Each side of a robot's upper arm has a long cast cover. The covers are handed, but both seats have the same outline seen from one side, and both need sealing.
- Datum: the arm's lower pivot, with z along the arm.
- The seat's edge runs round radius 56 about (24, 275), radius 63 about (0, 440) and a hollow radius 400 about (−435, 278), joined by tangents. Allow for a seat 10 mm wide.
- M4 screws stand at (−53.5, 464), (−44.5, 382.5), (−32, 314), (−12, 238.5), (69.5, 251), (70.5, 328), (62.5, 405) and (46.5, 475.5). Water can reach them.
- The closed gap is 0.8 mm.
- Coolant, oil, IP67.
- Covers come off for service, so spares should be cheap and hard to mix up.
- Two per arm: 1,600 a year.

One flat part can serve both sides, because a sheet without a front or back simply turns to suit its seat. That gives one die and one spare.

I cut it from 1 mm soft NBR on a steel-rule die. The 0.8 mm gap squeezes it by 20%. The band is 10 mm wide and starts 0.5 mm inside the seat's edge, so it does not catch when the cover closes; its inner edge hangs 0.5 mm past the seat. Rubber keeps its volume, so the squeeze spreads each edge by about 1.25 mm, and a line of about 0.75 mm shows round the cover.

Round holes would leave thin rubber outside each screw, where it seals nothing. I open them to the edge as 4.7 mm notches. Water may then stand round the screws, but at least 2.9 mm of unbroken band remains on the seat between every notch and the arm's inside.

The part in FreeCAD (millimetres):

```python
"""Arm gasket, drawn flat from the arm's lower pivot: y here is the brief's z, along the arm, and the thickness runs along z."""

import math
import FreeCAD as App
import Part
from FreeCAD import Vector

UPPER_L = 440
RIM = 10
GASKET = 1
CLEARANCE = {3: 3.4, 4: 4.5, 5: 5.5, 6: 6.6}
OVAL_TOP, OVAL_LOW, OVAL_HOLLOW = (0, UPPER_L, 63), (24, 275, 56), (-435, 278, -400)
OVAL = [OVAL_LOW, OVAL_TOP, OVAL_HOLLOW]
ARM_SCREWS = [(-53.5, 464, 156), (-44.5, 382.5, 196), (-32, 314, 185), (-12, 238.5, 225), (69.5, 251, 332), (70.5, 328, 6), (62.5, 405, 6),
              (46.5, 475.5, 37)]


def polar(radius, angle):
    return Vector(radius * math.cos(math.radians(angle)), radius * math.sin(math.radians(angle)), 0)


def tangents(circles):
    """For each circle of an outline: its centre, its radius, the outward direction where the outline meets it, and how far it turns on it."""
    leave = []
    for (x0, y0, r0), (x1, y1, r1) in zip(circles, [*circles[1:], circles[0]]):
        leave.append(math.degrees(math.atan2(y1 - y0, x1 - x0) - math.acos((r0 - r1) / math.hypot(x1 - x0, y1 - y0))))
    return [(Vector(x, y, 0), r, meet, (out - meet) % 360 if r > 0 else -((meet - out) % 360))
            for (x, y, r), meet, out in zip(circles, [leave[-1], *leave], leave)]


def outline(circles, inset=0):
    """The face that a band round these circles encloses."""
    arcs = [[centre + polar(r - inset, meet + turn * k / 2) for k in range(3)] for centre, r, meet, turn in tangents(circles)]
    edges = []
    for a, b in zip(arcs, [*arcs[1:], arcs[0]]):
        edges.append(Part.Arc(*a).toShape())
        edges.append(Part.LineSegment(a[2], b[0]).toShape())
    return Part.Face(Part.Wire(edges))


def gasket(outside, inside, screws=(), size=4):
    """Screws (u, v, outward) pass through notches in its edge."""
    r = CLEARANCE[size] / 2 + 0.1
    thickness = Vector(0, 0, GASKET)
    openings = [inside.extrude(thickness)]
    for u, v, out in screws:
        notch = outline([(0, 0, r), (15, 0, r)]).extrude(thickness)
        notch.rotate(Vector(0, 0, 0), Vector(0, 0, 1), out)
        notch.translate(Vector(u, v, 0))
        openings.append(notch)
    return outside.extrude(thickness).cut(openings)


result = gasket(outline(OVAL, 0.5), outline(OVAL, RIM + 0.5), ARM_SCREWS)
Part.show(result)
```
